In a motor's holding brake, this hub passes 1.3 N m from a friction disc to the shaft while the disc stays free to slide 0.2 mm along it. The shaft seat is 12.52 mm across and starts at a 14 mm shoulder, the datum. The disc is 2.6 mm thick, lies from 4.9 to 7.5 mm, and its opening will be cut to suit the hub. A fixed plate with a 22.5 mm bore surrounds the hub from 3.1 to 4.9 mm, and a non-turning armature with a 14 mm bore starts at 7.5 mm. The brake runs dry, and 10,000 hubs are needed a year.

The hub must drive the disc yet let it slide, so the outside is a plain prism: a 17 mm square with 4 mm corner radii. A spline would give less play but would put small teeth into a brittle friction disc. The square's four flats spread the load, and the round corners don't start cracks in the disc.

Across the corners it measures 20.7 mm, so it turns inside the fixed plate with about 0.9 mm to spare. Its length is 7 mm. That stops 0.5 mm short of the armature and still supports 2.1 mm of the disc's thickness.

This shape presses straight from powder, so it is sintered steel with no milling. The bore is sized to 12.5 mm for a 0.02 mm press fit, with a 0.3 mm chamfer at each end. The thinnest wall is 2.25 mm.

The part in build123d (millimetres):

```python
"""Brake hub."""

from build123d import *

EDGE_BREAK = 0.3
BRAKE_SEAT_D = 12.5
DRIVE_SQUARE = 17
DRIVE_CORNER_R = 4
BRAKE_HUB_L = 7


def circles(part, d, *heights):
    """The round edges of that diameter at those heights."""
    return [e for e in part.edges().filter_by(GeomType.CIRCLE)
            if abs(2 * e.radius - d) < 0.005 and any(abs(e.arc_center.Z - z) < 0.005 for z in heights)]


with BuildPart() as hub:
    with BuildSketch():
        RectangleRounded(DRIVE_SQUARE, DRIVE_SQUARE, DRIVE_CORNER_R)
    extrude(amount=BRAKE_HUB_L)
    Hole(BRAKE_SEAT_D / 2)
    chamfer(circles(hub, BRAKE_SEAT_D, 0, BRAKE_HUB_L), EDGE_BREAK)

result = hub.part
```
